Each shelf in an incubator slides on a support at either side, and the support must also keep a half-drawn shelf from tipping. The shelf is 494 mm wide and 350 deep, edged with 6 mm round wire; its first lengthwise wire on top starts 20 mm in from the edge.

Each support sits on two metal clips, centred 50 and 350 mm behind the chamber's front. Every clip offers a ledge 10 mm wide and an upright face above it. The upright faces at the chamber's two sides stand 500 mm apart.

One support takes half of a 150 N load and of the 12 N shelf, about 81 N. It is wiped with ethanol, and goes into the autoclave with its clips attached. At six per cabinet, 6000 are made each year.

A plain ledge would carry the shelf but let it tip, so the runner is a channel open toward the shelf. Its lower flange bears the wire edge; its upper flange holds the rear down when the load comes forward.

Stock 304 channel, 10 × 10 × 1.5 mm, fits the clips' ledges and needs only sawing to 350 mm and deburring. It stands the autoclave and can be welded to the clips.

Inside, it is 7 mm high, which gives the 6 mm wire 1 mm of play. With the webs against the clips, the shelf has 1.5 mm at each side and still lies 7 mm deep in the flanges. The channel ends well short of the first lengthwise wire.

If all 81 N stood midway between the clips, the moment would be 81 × 300/4 = 6075 N mm, or about 51 MPa. A loaded shelf drawn far out presses harder on the front end, which is to be tested. The ends are open, so the shelf can also be pulled right out; nothing here stops it.

The part in CadQuery (millimetres):

```python
"""Shelf runner: x runs from the clips' upright faces toward the shelf, y from midway between the clips, z from the runner's mid-height."""

import cadquery as cq

SHELF_D = 350
RUNNER = 10
RUNNER_T = 1.5

channel = (
    cq.Workplane("XY")
    .box(RUNNER - RUNNER_T, 2 * SHELF_D, RUNNER - 2 * RUNNER_T, centered=(False, True, True))
    .translate((RUNNER_T, 0, 0))
)

result = (
    cq.Workplane("XY")
    .box(RUNNER, SHELF_D, RUNNER, centered=(False, True, True))
    .cut(channel)
)
```
